Please design the lower shell of a throwaway resist filter. It holds the liquid round the filter element and is closed for good by an HDPE cover. The middle of the shell's underside is the datum.

The cover has a ring groove, open downward, between 50.9 and 56.3 mm diameter, with its roof at 98.5 mm. Its inner wall reaches down to 96.5 mm and its outer wall to 95.5 mm. The joint must be tight, and nothing loose may reach the resist. The element's lower cap is 44.6 mm across, growing to 44.75 mm, and spans 13.4 to 18.4 mm. It must be kept central. Feed flows down out of a 4.2 mm hole in its middle, and has to spread over the floor and rise round the element.

The pressure is 0.34 MPa at up to 40 °C, for months. The liquid is photoresist in PGMEA, ethyl lactate or cyclohexanone. The filter should stand upright on a bench. 3,000 a year.

HDPE fuses to the cover without glue, so the bowl is an HDPE moulding. The outside grows from 52 to 55.5 mm, which gives 1° of draft at an even 2.5 mm wall. Hoop stress at the top is 0.34 × 25.25 / 2.5 = 3.4 MPa.

A flat floor would bend under pressure. This one is 3 mm thick in the middle and dished 9 mm, with a 10 mm knuckle radius into the wall. The dish also spreads the feed outward. A foot ring round it lets the filter stand, and reaches 1 mm below the middle of the dish. Were the two level, with no gap, a gate mark there, or a floor that sags with time, would make the filter rock. Long-term creep still has to be tested.

The rim ends in a 1.9 mm tongue with 0.6 mm of stock to melt. It leaves 0.4 mm each side in the groove, where the flash collects. Four small ribs reach in to a 45 mm circle and steady the element while liquid passes between them.

The model, in FreeCAD:

```python
"""Bowl."""

import math
import FreeCAD as App
import Part
from FreeCAD import Vector

DRAFT = 1
SLOPE = math.tan(math.radians(DRAFT))
BOWL_D, BOWL_TOP_D, BOWL_H = 52, 55.5, 98.5
BOWL_WALL, FLOOR_T, DOME_H, DOME_KNUCKLE_R, FOOT_T, GATE_PAD = 2.5, 3, 9, 10, 1.8, 6  # deep dished floor inside a foot ring
FOOT_DROP = 1  # the foot ring reaches this far below the middle of the dish, which keeps a gate mark off the bench
RIBS, RIB_W, RIB_Z, RIB_H = 4, 1.4, 11.5, 6  # steady the element
RIM_TONGUE_W = 1.9
RIM_TONGUE_H = 2.2
MELT = 0.6  # stock on the rim's tongue, which welding presses into the gaps beside it; the tongue is drawn before it melts
CAP_D = 44.6

inside, foot = BOWL_D / 2 - BOWL_WALL + (DOME_H + FLOOR_T) * SLOPE, BOWL_D / 2 - FOOT_T
rim, shelf = BOWL_TOP_D / 2, BOWL_H - RIM_TONGUE_H - MELT
AXIS = Vector(0, 0, 1)


def arc(centre, start, end):
    """The short arc from start to end."""
    radius = (start - centre).Length
    middle = centre + (start + end - centre * 2).normalize() * radius
    return Part.Arc(start, middle, end).toShape()


def dome_centre(start, end):
    """Centre of the arc that leaves start level and rises to end."""
    run, rise = end.x - start.x, end.z - start.z
    return start + Vector(0, 0, (run ** 2 + rise ** 2) / (2 * rise))


def knuckle(centre, dome_r, reach, low, high, radius):
    """Fillet between a dome and the wall from low to high, on the wall's inner side.

    reach is the distance from the dome's centre to the fillet's centre.
    Gives the fillet's centre and its ends on the dome and on the wall.
    """
    along = (high - low).normalize()
    inward = Vector(-along.z, 0, along.x)
    offset = low + inward * radius
    w = offset - centre
    b = w.dot(along)
    t = -b - math.sqrt(b ** 2 - w.dot(w) + reach ** 2)
    middle = offset + along * t
    return middle, centre + (middle - centre).normalize() * dome_r, low + along * t


# underside of the dome, and its fillet to the foot ring
under_start, under_end = Vector(GATE_PAD / 2, 0, 0), Vector(foot - 0.3, 0, DOME_H)
foot_inner = Vector(foot, 0, -FOOT_DROP)
under_c = dome_centre(under_start, under_end)
under_r = (under_start - under_c).Length
under_k, under_a, under_b = knuckle(under_c, under_r, under_r + 0.8, foot_inner, under_end, 0.8)

# dished floor, and its fillet to the wall
floor_start, floor_end = Vector(GATE_PAD / 2, 0, FLOOR_T), Vector(inside, 0, DOME_H + FLOOR_T)
wall_top = Vector(rim - BOWL_WALL, 0, shelf)
floor_c = dome_centre(floor_start, floor_end)
floor_r = (floor_start - floor_c).Length
floor_k, floor_a, floor_b = knuckle(floor_c, floor_r, floor_r - DOME_KNUCKLE_R, floor_end, wall_top, DOME_KNUCKLE_R)

# outer edge of the foot, radius 1
foot_outer, rim_outer = Vector(BOWL_D / 2, 0, -FOOT_DROP), Vector(rim, 0, BOWL_H)
outward = (rim_outer - foot_outer).normalize()
setback = 1 / math.tan((math.pi / 2 + math.atan2(outward.x, outward.z)) / 2)
foot_a, foot_b = foot_outer - Vector(setback, 0, 0), foot_outer + outward * setback
foot_k = foot_a + Vector(0, 0, 1)

section = [arc(under_c, under_start, under_a), arc(under_k, under_a, under_b)]
section += Part.makePolygon([under_b, foot_inner, foot_a]).Edges
section.append(arc(foot_k, foot_a, foot_b))
section += Part.makePolygon([
    foot_b, rim_outer, Vector(rim - RIM_TONGUE_W, 0, BOWL_H),
    Vector(rim - RIM_TONGUE_W - 0.05, 0, shelf), wall_top, floor_b]).Edges
section += [arc(floor_k, floor_b, floor_a), arc(floor_c, floor_a, floor_start)]
section += Part.makePolygon([floor_start, Vector(0, 0, FLOOR_T), Vector(0, 0, 0), under_start]).Edges
bowl = Part.Face(Part.Wire(section)).revolve(Vector(0, 0, 0), AXIS, 360)


def rib_outline(z, inset):
    x, dx, dy = CAP_D / 2 + 1.2, 1 - inset, RIB_W / 2 - inset
    return Part.makePolygon([
        Vector(x - dx, -dy, z), Vector(x + dx, -dy, z),
        Vector(x + dx, dy, z), Vector(x - dx, dy, z), Vector(x - dx, -dy, z)])


rib = Part.makeLoft([rib_outline(RIB_Z, 0), rib_outline(RIB_Z + RIB_H, RIB_H * SLOPE)], True, True)
ribs = [rib.rotated(Vector(0, 0, 0), AXIS, i * 360 / RIBS) for i in range(RIBS)]

result = bowl.multiFuse(ribs).removeSplitter()
Part.show(result)
```
